Design one flag that gives "home" on three slides of a small machine by entering a slotted optical sensor.

Measure from the flat end face of the moving part, which carries the flag. Two M3 threads sit in that face, 7 and 18 mm to one side of the slot's middle plane. The slot is 5 mm wide and 10 deep. Its floor lies 9.5 mm below the line of the threads on two slides, and 6 mm below it on the third. With the slide at its stop, the light beam is 18.5 mm from the end face on two slides and 21 mm on the third; the sensor must have switched at least 2 mm earlier.

Nothing pushes on the flag. 300 a year.

All three places are served by one L of 1 mm DC01 steel, cut by laser and bent once, then tumbled and zinc-plated. Steel of this thickness stops the light and stays straight in handling.

The blade reaches 24 mm from the end face. It passes the beam by 5.5 mm on two slides and by 3 mm on the third, so every sensor switches early enough before the stop, provided that the blade also reaches down to the beam.

It is 12 mm wide, with its lower edge 4.5 mm below the screws. In the shallowest case that leaves 1.5 mm to the slot's floor. On the other two slides it leaves 5 mm, so the blade covers only the outer 5 mm of the slot. The sensor's beam must therefore lie no more than 4 mm below the slot's mouth. Check this on its data sheet before ordering, because a deeper beam could pass under the blade and home would be missed.

A 1 mm blade in the middle of a 5 mm slot has 2 mm on each side. That is far more than the play of the two 3.4 mm screw holes, so the flag needs no adjustment. The foot runs 22 mm to one side and takes both screws.

CAD program (CadQuery, mm):

```python
"""Home flag."""

import cadquery as cq

FLAG_T = 1
FLAG_L = 24
FLAG_HOLES = (7, 18)
FLAG_HOLE_Z = 4.5
CLEAR = {3: 3.4, 4: 4.5, 5: 5.5, 6: 6.6, 8: 9}

flag = (
    cq.Workplane("XY")
    .polyline([
        (FLAG_L, FLAG_T / 2),
        (0, FLAG_T / 2),
        (0, -FLAG_HOLES[1] - 4),
        (FLAG_T, -FLAG_HOLES[1] - 4),
        (FLAG_T, -FLAG_T / 2),
        (FLAG_L, -FLAG_T / 2),
    ])
    .close()
    .extrude(12)
)

# Bent sheet: the inside radius equals the thickness
flag = flag.edges(cq.selectors.NearestToPointSelector((0, FLAG_T / 2, 6))).fillet(2 * FLAG_T)
flag = flag.edges(cq.selectors.NearestToPointSelector((FLAG_T, -FLAG_T / 2, 6))).fillet(FLAG_T)

holes = (
    cq.Workplane("YZ")
    .pushPoints([(-y, FLAG_HOLE_Z) for y in FLAG_HOLES])
    .circle(CLEAR[3] / 2)
    .extrude(FLAG_T)
)

result = flag.cut(holes)
```
